A 47 kg aluminium heat exchanger is bolted down at four corners; two of these already have lugs, and this part provides each of the others. It joins the flat outer face of an 8 mm aluminium cover plate, with its underside flush with the exchanger's, and rests on a 40 mm wide insulating strip. An M8 × 35 bolt comes up through 23 mm of rail and strip, 15 mm out from the cover plate, and can't be reached from above; the next exchanger leaves 40 mm of room outward. Each corner carries about 115 N of the exchanger's weight at rest, the surroundings are cold and damp, and 600 are needed a year.

The bolt can't have a nut, so the foot itself must hold the thread. After 23 mm of rail and strip, 12 mm of the bolt is left, and a 12 mm thick block uses all of it. That is 1.5 diameters of thread, enough for M8 in aluminium.

The block is 40 mm wide, like the strip it rests on, and reaches out 30 mm, with the hole in the middle of that reach. Since its whole underside lies on the strip, tightening the bolt squeezes the foot and hardly bends its weld.

I saw it from 6061-T6 flat bar, which welds to the cover plate without mixing metals in a damp place. The hole is drilled and tapped in a jig after welding, because weld shrinkage would move a thread that was cut before.

The model, in CadQuery:

```python
"""Module foot."""

import cadquery as cq

M8 = (8, 1.25)
BAR = 12
FOOT = (30, 40)

result = (
    cq.Workplane("XY", origin=(FOOT[0] / 2, 0, 0))
    .box(FOOT[0], FOOT[1], BAR, centered=(True, True, False))
    .faces(">Z")
    .workplane(origin=(FOOT[0] / 2, 0, BAR))
    .hole(M8[0])
)
```
